- Holds a battery pack and a sensor board inside a prosthetic knee's frame, in front of the turning knee head.
- Datum: knee axis; sizes are forward, up and sideways from it.
- Knee head: sweeps 22.9 mm forward and is 46 mm wide.
- Pack: 36 × 14 × 58 mm, 52 g, its top level with the axis, its back 28.8 mm forward. In front of it are 4 mm of free room, but from 19 to 33 mm down the haunches of the frame's bridge leave it only 1.8 mm. It must draw out upward.
- A saddle round the pack has screw bosses 21 mm to each side, 13.5 mm down.
- Frame: room about 29 mm to each side at the pack's back. A bridge's top is 19 mm down, with a 23 mm gap in its middle.
- Sensor board: 11.5 × 18 mm, upright, facing inward 27 mm to one side, centred 19.8 mm forward and 9.5 mm down.
- Steps shake the pack with about 5 N. It must not feed a fire.
- 1,500 a year.

Everything here hangs on one thin wall between pack and knee head, so it is a single moulding in flame-retardant PC-ABS. The wall is 1.8 mm thick, with its back 27 mm forward, which leaves 4.1 mm to the sweeping head.

Its upper part spans the frame and stands on the bridge. A tongue 22 mm wide passes down through the gap to the pack's foot. A ledge 6 mm deep carries the pack there. The ledge at the top is only 2 mm deep: with the saddle loosened, the pack's top tips forward into its free room, clears the ledge and draws out. Its foot stays at the wall, so at the bridge's top the pack comes only 2 × 39 / 58 = 1.3 mm forward, and the haunches leave it 1.8 mm.

Two 2.4 mm holes let the saddle's screws in from behind. An ear 1.6 mm thick reaches 13 mm rearward beside the head and holds the sensor board on its inner face. Ledges and ear point straight out of the two faces with 0.7° of draft, so the mould opens without slides.

The part in CadQuery (millimetres):

```python
"""Battery wall."""

import math
import cadquery as cq

SIDES = (1, -1)


def sin(degrees):
    return math.sin(math.radians(degrees))


def cos(degrees):
    return math.cos(math.radians(degrees))


def tan(degrees):
    return math.tan(math.radians(degrees))


FRAME_ROWS = [
    (-260, 20.5, -21, 28.5, 2, 2.1, 2.4),
    (-233, 22.5, -24, 31, 7, 2.1, 2.9),
    (-196, 26.5, -29.5, 41, 16, 2.2, 3.7),
    (-164, 30.5, -35, 52, 21, 2.2, 4.2),
    (-140, 33.5, -39, 58, 22, 2.2, 4.4),
    (-115, 35, -43, 60, 22, 2.3, 4.8),
    (-85, 35, -47, 61, 22, 2.4, 5.5),
    (-50, 34.3, -49.5, 61.5, 22, 2.5, 6.1),
    (24, 34.2, -50, 62, 22, 2.5, 6.1),
]
FRAME_BOTTOM, FRAME_TOP = FRAME_ROWS[0][0], FRAME_ROWS[-1][0]
FRAME_WALL, FLANK_DRAFT, CALF_FULLNESS = 2.4, 1.5, 2.6
ROOM_HALVES = {-140: 32.8, -115: 33.6, -85: 33.9, -50: 34.15, 24: 34.6}
ROOM_ROWS = [(z, ROOM_HALVES.get(z, half), *rest) for z, half, *rest in FRAME_ROWS]
STOP_Z = (-33, -19)
BOND = 0.15
BAY_Y, BAY_T, BAY_Z, LEDGE_W, LEDGE_H = -27, 1.8, (-59.5, 1.5), 16, (6, 2)
BAY_SIDE = [(11, BAY_Z[0]), (11, STOP_Z[1] + BOND), (40, STOP_Z[1] + BOND), (40, BAY_Z[1])]  # the wall stands on the bridge's haunches, and its tongue passes between them
EAR_X, EAR_T, EAR_END, EAR_Z, EAR_DRAFT = 27, 1.6, -14, (-13.5, 0), 0.7
CELL_Z = (-58, 0)
SADDLE_BOSS_X = 21
SADDLE_Z = -13.5
BOARD_HOLE = 2.4


def between(rows, at):
    """A table's values at any station, on curves that never overshoot its rows."""
    k = min(max(sum(r[0] <= at for r in rows) - 1, 0), len(rows) - 2)
    rates = [[(v - u) / (b[0] - a[0]) for u, v in zip(a[1:], b[1:])] for a, b in zip(rows, rows[1:])]
    slopes = [rates[0], *([2 * p * q / (p + q) if p * q > 0 else 0 for p, q in zip(a, b)] for a, b in zip(rates, rates[1:])), rates[-1]]
    h = rows[k + 1][0] - rows[k][0]
    t = (at - rows[k][0]) / h
    return [(1 + 2 * t) * (1 - t) ** 2 * a + t * (1 - t) ** 2 * h * p + t * t * (3 - 2 * t) * b + t * t * (t - 1) * h * q
            for a, b, p, q in zip(rows[k][1:], rows[k + 1][1:], slopes[k], slopes[k + 1])]


def grown(rows, z, grow, ways):
    """The row at z with its first columns moved outward, square to the surface; ways says which way is out."""
    low, row, high = (between(rows, z + dz) for dz in (-2, 0, 2))
    return [v + way * grow * math.hypot(1, (b - a) / 4) for a, v, b, way in zip(low, row, high, ways)] + row[len(ways):]


def section(point, count):
    """A closed outline of two splines through point(0 to 360 degrees), with its points at even steps."""
    edges = []
    for start in (0, 180):
        fine = [cq.Vector(*point(start + k / 2)) for k in range(361)]
        run = [0]
        for a, b in zip(fine, fine[1:]):
            run.append(run[-1] + (b - a).Length)
        points = [fine[0]]
        for k in range(1, count):
            s = run[-1] * k / count
            i = sum(r <= s for r in run) - 1
            points.append(fine[i] + (fine[i + 1] - fine[i]) * ((s - run[i]) / (run[i + 1] - run[i])))
        points.append(fine[-1])
        ways = [(b - a).normalized() * (run[-1] / count) for a, b in (fine[:2], fine[-2:])]
        edges.append(cq.Edge.makeSpline(points, tangents=ways, parameters=list(range(count + 1)), scale=False))
    return cq.Wire.assembleEdges(edges)


def steps(a, b, count):
    return [a + (b - a) * k / count for k in range(count + 1)]


def power(v, n):
    return math.copysign(abs(v) ** (2 / n), v) if abs(v) > 1e-9 else 0


def knee_section(z, grow, rows=FRAME_ROWS):
    half, front, back, mid, nose, flank = grown(rows, z, grow, (1, -1, 1))

    def point(t):
        if t % 360 <= 180:
            x, y = half * power(cos(t), CALF_FULLNESS), mid + (back - mid) * sin(t)
        else:
            ahead = (mid - front) * power(-sin(t), flank)
            x, y = (half - ahead * tan(FLANK_DRAFT)) * power(cos(t), nose), mid - ahead
        return x, y, z
    return section(point, 18)


def knee_room(gap=0):
    return cq.Solid.makeLoft([knee_section(z, -FRAME_WALL - gap, ROOM_ROWS) for z in steps(FRAME_BOTTOM, FRAME_TOP, 16)])


wall = (
    cq.Workplane("XZ", origin=(0, BAY_Y, 0))
    .polyline(BAY_SIDE + [(-x, z) for x, z in BAY_SIDE[::-1]])
    .close()
    .extrude(BAY_T)
    .edges("|Y")
    .edges(cq.selectors.BoxSelector((-12, BAY_Y - 3, STOP_Z[1] - 1), (12, BAY_Y + 1, STOP_Z[1] + 1)))
    .fillet(1)
    .intersect(cq.Workplane(obj=knee_room(BOND)))
)

# the ear that carries the angle board
ear = (
    cq.Workplane("ZX", origin=(0, BAY_Y, 0))
    .center(sum(EAR_Z) / 2, EAR_X + EAR_T / 2)
    .rect(EAR_Z[1] - EAR_Z[0], EAR_T)
    .extrude(EAR_END - BAY_Y, taper=EAR_DRAFT)
)
wall = wall.union(ear)

for edge, end, height in zip(BAY_Z, CELL_Z, LEDGE_H):  # a ledge at each end of the pack
    ledge = (
        cq.Workplane("XZ", origin=(0, BAY_Y - BAY_T, 0))
        .center(0, (edge + end) / 2)
        .rect(LEDGE_W, abs(edge - end))
        .extrude(height, taper=EAR_DRAFT)
    )
    wall = wall.union(ledge)

holes = (
    cq.Workplane("XZ", origin=(0, BAY_Y, 0))
    .pushPoints([(s * SADDLE_BOSS_X, SADDLE_Z) for s in SIDES])
    .circle(BOARD_HOLE / 2)
    .extrude(BAY_T)
)
result = wall.cut(holes)
```
